We need 600 a year of the outer hinge tube for a small gilt locket; each locket has two. Measure along the hinge axis from mid-hinge. The middle tube, 2 mm across, ends at 3.75 mm and turns against this one. The head of the hinge pin, 1.6 mm across, bears on its far end at 8.8 mm. The pin is 1.2 mm thick and must slide through once the case is gilded.

The tube is fixed in a round groove of 2.1 mm diameter in the brass back. When the open lid is pushed, the pin loads it with 9 N sideways. It shows along the edge of the case and rubs on pocket cloth. A compass needle swings nearby, so nothing magnetic.

Phosphor bronze is non-magnetic, wears well against the turning middle tube and stands hard soldering. I cut the piece from drawn tube, turn its end and gild it with the case.

- Outside 2 mm: level with the middle tube, and 0.05 mm a side for solder in the groove.
- Bore 1.25 mm: 0.05 mm of play on the pin. The wall is 0.375 mm, and 0.2 mm at the tapered end.
- Length 5 mm: it fills the space up to the pin's head, less 0.05 mm of end play against the middle tube.
- The last 2 mm taper to 1.65 mm, so the 1.6 mm head finishes the line without a step that would catch cloth.

The 9 N spread over the bore gives 9 / (1.2 × 5) = 1.5 MPa, which is nothing for bronze.

The part in FreeCAD (millimetres):

```python
"""End knuckle, the outer hinge tube. z = 0 is its inner end, 3.8 mm from mid-hinge; z runs outward to the pin's head."""

import FreeCAD as App
import Part
from FreeCAD import Vector

END_L = 5
END_TAPER = 2
END_D = 1.65
KNUCKLE_D = 2
KNUCKLE_BORE = 1.25

profile = Part.makePolygon([
    Vector(KNUCKLE_BORE / 2, 0, 0),
    Vector(KNUCKLE_D / 2, 0, 0),
    Vector(KNUCKLE_D / 2, 0, END_L - END_TAPER),
    Vector(END_D / 2, 0, END_L),
    Vector(KNUCKLE_BORE / 2, 0, END_L),
    Vector(KNUCKLE_BORE / 2, 0, 0),
])
knuckle = Part.Face(profile).revolve(Vector(0, 0, 0), Vector(0, 0, 1), 360)

result = knuckle
Part.show(result)
```
